- Holds the five adjusters of a prosthetic hand's closing lines, on top of the forearm shell. 20 a year.
- Datum: closed front end of a dovetail groove in the shell's platform. The groove is 17.4 wide at the platform's face, 3 deep, with 60° sides, and open at the rear.
- Each adjuster is a pin 4.5 square and 25 long, tapped M3 at its rear. It is tied with its front end 5.4 ahead of the datum, and must not turn.
- An M3 × 20 pan head screw, head 5.6 across, draws each pin back. At least 6 mm of take-up is wanted.
- Each line pulls forward with 22 N, 110 N in all. With the wrist bent back the lines hang slack.
- A separate clip snaps into the groove behind the block, and comes out by hand.
- Screws are turned from the rear with the hand worn.
- The block must come off for threading. Rain and sweat, up to 40 °C.

The screw heads set the width. At 5.6 mm across they need a pitch of 5.9 mm, which leaves 1 mm walls between channels 4.9 mm square. With similar outer walls the block is 30.6 mm wide and 7 mm high.

It is 29 mm long. The channels stop 3 mm short of the rear face, and that wall carries the screw heads. A pin at mid travel then has 6.4 mm to go before it meets the wall.

A dovetail rail below, with about 0.2 mm of play, slides in from the rear. The lines pull the block against the groove's closed end. While they hang slack, only the clip behind it keeps it from sliding out, so the clip must always be fitted. With it, the block needs no screw of its own.

PLA is enough, because the pull mainly presses the block together from rear wall to front end. It is printed on its rear face, channels upright, so they need no support and the load squeezes the layers instead of parting them.

CAD program (CadQuery, mm):

```python
"""Tensioner block. Origin: the middle of the rear face's lower edge."""

from math import radians, tan
import cadquery as cq

PLAY = 0.2
LEAD_IN = 0.3
DOVETAIL_W, DOVETAIL_H, DOVETAIL_ANGLE = 17.4, 3, 60
BOX_L = 29
BOX_W = 30.6
BOX_H = 7
BOX_WALL = 3  # under the screw heads
SLIDER_PITCH = 5.9
SLIDER_W = 4.5
SLIDER_X = [SLIDER_PITCH * k for k in (1, 0, -1, -2, 2)]
SCREW_CLEAR = 3.4


def across(y):
    """The plane across the hand at y, with x to the right and z up; it extrudes toward -y."""
    return cq.Workplane("XZ", origin=(0, y, 0))


def dovetail(y, wider, high=DOVETAIL_H):
    """The dovetail's section at y, standing on z = 0, so much wider on each side than the groove."""
    lean = 1 / tan(radians(DOVETAIL_ANGLE))
    foot = DOVETAIL_W / 2 + DOVETAIL_H * lean + wider
    return across(y).polyline(
        [(-foot, 0), (foot, 0), (foot - high * lean, high), (high * lean - foot, high)]
    ).close()


slider_centers = [(x, BOX_H / 2) for x in SLIDER_X]

box = (
    across(BOX_L)
    .center(0, BOX_H / 2)
    .rect(BOX_W, BOX_H)
    .extrude(BOX_L)
    .edges("|Y")
    .fillet(1.4)
    .union(
        dovetail(BOX_L, -0.3, DOVETAIL_H - PLAY)
        .extrude(BOX_L)
        .translate((0, 0, PLAY - DOVETAIL_H))
    )
    .cut(
        across(BOX_L)
        .pushPoints(slider_centers)
        .rect(SLIDER_W + 2 * PLAY, SLIDER_W + 2 * PLAY)
        .extrude(BOX_L - BOX_WALL)
    )
    .cut(across(BOX_WALL).pushPoints(slider_centers).circle(SCREW_CLEAR / 2).extrude(BOX_WALL))
)
box = box.newObject(box.faces(">Y").val().innerWires()).edges().chamfer(LEAD_IN)

# shallow flutes between the channels
box = box.cut(
    across(BOX_L)
    .center(0, BOX_H + 1.3)
    .rarray(SLIDER_PITCH, 1, len(SLIDER_X) - 1, 1)
    .circle(1.5)
    .extrude(BOX_L)
)

result = box
```
